- Stops a moving block at the end of an air slide's stroke; it wears, and must be cheap to replace.
- Datum: floor of a steel pocket, z 0. The pocket is 10.5 mm in diameter and 14 mm deep, and only its floor may hold the part.
- A flat steel pad, 10 mm in diameter, must meet the part at z 17.
- The block may go 2.5 mm beyond that before metal meets metal.
- Energy of each blow 1.35 J, with 844 N of air thrust still pushing.
- Under the standing thrust alone it may give 0.5 mm at most.
- 5 to 40 °C, five million blows hoped for; 2,000 a year for new units.

Two limits pull against each other: 0.5 mm under 844 N asks for at least 1,690 N/mm, while the blow must be spread over as much of the 2.5 mm as possible.

A plain plug of hard polyurethane, 75 Shore D, fits between them. Taken at 600 MPa, a plug of 10 x 17 mm has 600 × 78.5 / 17 = 2,770 N/mm. It gives 0.3 mm at rest, and 1.34 mm at 3.7 kN in the blow. The deep pocket helps, because the whole length works as a spring and not only the 3 mm that stands out.

A diameter of 10 mm matches the pad. Pressed by 1.34 mm, the plug swells to about 10.4 mm and still has room in the pocket; from about 1.6 mm on it would touch the wall.

It is faced and parted from bought rod, so no mould is needed, and glued to the pocket's floor. The material softens when warm and creeps under a standing load. Below about 460 MPa it would touch the pocket's wall in the blow and stop the block much harder, and below about 365 MPa it would give more than 0.5 mm at rest. So the 0.5 mm and 2.5 mm limits and the room in the pocket, all at 40 °C, and the life are to be tested.

CAD program (FreeCAD, mm):

```python
"""Bumper."""

import FreeCAD as App
import Part
from FreeCAD import Vector

BUMPER_D = 10
BUMPER_T = 17


def barrel(d, start, end):
    """A cylinder about Z between two heights."""
    return Part.makeCylinder(d / 2, abs(end - start), Vector(0, 0, min(start, end)))


bumper = barrel(BUMPER_D, 0, BUMPER_T)

result = bumper
Part.show(result)
```
